The rod of a grapple's closing cylinder carries the piston at one end and a cross eye at the other. Zero is the piston's rod-side face; plus is toward the eye.

- Piston: a 45 mm smooth bore from 0 to −17, then an M42 × 2 thread to −56. The cylinder's end wall is also at −56.
- Oil at 20 MPa stands on either side in turn, and must not leak between rod and piston.
- Gland: guide, seal and wiper for a 56 mm rod, slid on from the piston end.
- Eye: a tube 70 mm across, lying crosswise, centre at +349.6. It is weldable steel.
- Load: 100 kN push, 51 kN pull. Fully out, the cylinder measures 706 mm between pins.
- Bark, grit and wet on the exposed length.
- 400 a year.

The exposed length has to stay smooth under grit and knocks, so it is 42CrMo4 bar, bought quenched and tempered, ground to 55.9 mm and hard-chromed. Buckling isn't near: π²EI/L² over 706 mm gives about 2 MN against 100 kN.

A shoulder takes the push. Beyond it a 44.9 mm pilot centres the piston, and an M42 × 2 thread, 30 mm long, holds it. The weakest section is the 39 mm relief behind the thread. It carries more than the 51 kN pull, as oil creeps past the shoulder and presses on the 80 mm piston right down to its 45 mm bore: 20 MPa on 3,436 mm² is 69 kN, and over 1,195 mm² that is 58 MPa, which is little for this steel. The rod ends 4 mm short of the cylinder's end wall.

A groove in the pilot, 40.2 mm across and 6.8 mm wide, takes an O-ring between two back-up rings, because pressure comes from both sides. The shoulder's edge tapers over 4 mm, so the gland's seals slide on uncut.

The far end is milled hollow to a 35.1 mm radius to cradle the eye, and bevelled 4 mm on its two flanks for the weld. The rod is preheated for welding, and chromed afterwards.

The model, in build123d:

```python
"""Piston rod. z runs from the cylinder's base pin toward the eye; the piston's rod-side face, the brief's zero, is at z = 106."""

from math import dist
from build123d import *

PIVOT_X = 290
SHARED_AT = (-58, 56)       # the rod eye's pin: outward and up from its jaw's pivot
BASE_AT = (-67, 33)         # the cylinder's base pin: likewise from the other jaw's pivot
SHUT = dist((0, 0), (2 * PIVOT_X + SHARED_AT[0] + BASE_AT[0], SHARED_AT[1] - BASE_AT[1]))
WELD_GAP = 0.4              # a quarter of it is left round the eye, on the radius
EYE_D = 70
ROD_D = 55.9
PISTON_FACE = 106
ROD_THREAD = 42
ROD_THREAD_AT = (54, 84)
EYE_CRADLE = EYE_D / 2 + WELD_GAP / 4
PISTON_PILOT = 89
ROD_END = SHUT - 27
ROD_OUTSIDE = [(ROD_THREAD - 3, ROD_THREAD_AT[0]), (ROD_THREAD, ROD_THREAD_AT[0] + 1.5), (ROD_THREAD, PISTON_PILOT + 1), (42.9, PISTON_PILOT + 1), (44.9, PISTON_PILOT + 3),
               (44.9, PISTON_FACE), (ROD_D - 3, PISTON_FACE), (ROD_D, PISTON_FACE + 4), (ROD_D, ROD_END - 4), (ROD_D - 8, ROD_END)]
BACK_UP_T = 1.4
ROD_RELIEF, ROD_O_RING = (39, ROD_THREAD_AT[1], 6), (40.2, 94.5, 4 + 2 * BACK_UP_T)


def half_section(outside, inside=None):
    """Half the section of a turned piece, between two outlines of (diameter, z)."""
    inside = inside or [(0, outside[0][1]), (0, outside[-1][1])]
    with BuildSketch(Plane.XZ) as section:
        Polygon(*[(d / 2, z) for d, z in outside + inside[::-1]], align=None)
    return section.sketch


def groove(size, open_to):
    """The section of a groove (diameter, z, width) that opens toward another diameter."""
    d, z, width = size
    return half_section([(d, z), (d, z + width)], [(open_to, z), (open_to, z + width)])


def cradle(radius, at):
    """The room of a tube that lies along y at the height at."""
    with BuildPart() as tube:
        with Locations((0, 0, at)):
            Cylinder(radius, 4 * radius, rotation=(90, 0, 0))
    return tube.part


with BuildPart() as rod:
    revolve(half_section(ROD_OUTSIDE))
    for size in (ROD_RELIEF, ROD_O_RING):
        revolve(groove(size, ROD_D), mode=Mode.SUBTRACT)
    add(cradle(EYE_CRADLE, SHUT), mode=Mode.SUBTRACT)

result = rod.part
```
